A flexible sleeve, 36 mm thick, brings fibre and hoses over a robot and must be led past the end of a mast. The mast is a steel tube of 25 mm, level at its end, and the sleeve runs beside it in the same direction. It slides to and fro as the arm moves, needs about 3 mm of play all round, and runs in a rubber liner 4.5 mm thick that snaps over both rims of its holder. The sleeve can pull sideways with 150 N. This part is that holder, fixed to the mast's side; 150 are wanted a year.

The bore follows from what goes through it: 36 + 2 x 3 + 2 x 4.5 = 51 mm. A ring sawn from 57 x 3 mm steel tube has that bore without any machining, and S235 can be welded to the mast.

It is 24 mm long. Ring and mast touch along a line of that length, with room for a weld on each side. With 3 mm welds the sideways pull gives 150 / (2 x 24 x 3) = 1 MPa of direct stress. When the sleeve pulls up or down, it also bends the joint, with a lever of 57 / 2 = 28.5 mm from the mast to the ring's middle: 150 x 28.5 = 4275 N mm. The welds lie about 10 mm apart and take that with 4275 / 10 / (24 x 3) = 6 MPa. The ring's wall beside them is stressed most: if one side took it all, it would bear 4275 / (24 x 3² / 6) = 119 MPa, half the 235 MPa at which S235 yields. So 24 mm is strong enough, but a ring half as long would have nothing in hand by this sum. The length also gives the sliding sleeve a broad bearing through the liner. Tumbling takes the saw's burrs off the rims, which would otherwise cut the rubber. The ring is powder-coated with the mast.

The model, in build123d:

```python
"""Mast eye."""

import functools
import math
from build123d import *

EYE_D, EYE_WALL, EYE_L = 57, 3, 24


def wrap(circles, grow=0.0):
    """The face inside a band that runs anticlockwise round circles (u, v, r); r < 0 is a hollow corner."""
    circles = [(Vector(u, v), r + grow) for u, v, r in circles]
    runs = []
    for (a, ra), (b, rb) in zip(circles, circles[1:] + circles[:1]):
        way = math.atan2((b - a).Y, (b - a).X) - math.acos(max(-1, min(1, (ra - rb) / (b - a).length)))
        out = Vector(math.cos(way), math.sin(way))
        runs.append((a + out * ra, b + out * rb, way))
    edges = []
    for (centre, r), (_, start, before), (end, far, after) in zip(circles, runs[-1:] + runs, runs):
        if (end - start).length > 1e-6:
            half = before + ((after - before) % math.tau / 2 if r > 0 else -((before - after) % math.tau) / 2)
            edges.append(Edge.make_three_point_arc(start, centre + Vector(math.cos(half), math.sin(half)) * r, end))
        if (far - end).length > 1e-6:
            edges.append(Edge.make_line(end, far))
    return Face(Wire(edges))


def corners(points):
    """The circles that round a polygon's corners (u, v) or (u, v, r)."""
    if sum(a[0] * b[1] - a[1] * b[0] for a, b in zip(points, points[1:] + points[:1])) < 0:
        points = points[::-1]
    circles = []
    for a, p, b in zip(points[-1:] + points, points, points[1:] + points[:1]):
        here, r = Vector(*p[:2]), p[2] if len(p) > 2 else 0
        back, on = (Vector(*a[:2]) - here).normalized(), (Vector(*b[:2]) - here).normalized()
        centre = here + (back + on) * (r / abs(back.cross(on).Z)) if r else here
        circles.append((centre.X, centre.Y, r if on.cross(back).Z > 0 else -r))
    return circles


def outline(points, grow=0.0):
    return wrap(corners(points), grow)


def spun(profile, plane=Plane.XY):
    return plane * Solid.revolve(Plane.XZ * outline(profile), 360, Axis.Z)


def turned(profile, plane=Plane.XY, mode=Mode.ADD):
    """Revolves a profile (r, z) about the plane's z."""
    add(spun(profile, plane), mode=mode)


def stepped(steps, bore=0):
    """The profile of a stack of rounds (d, from, to)."""
    return [(bore / 2, steps[0][1]), *((d / 2, z) for d, *ends in steps for z in ends), (bore / 2, steps[-1][2])]


@functools.cache
def make_tube(outside, bore, length):
    with BuildPart() as tube:
        turned(stepped([(outside, 0, length)], bore))
    return tube.part


result = make_tube(EYE_D, EYE_D - 2 * EYE_WALL, EYE_L)
```
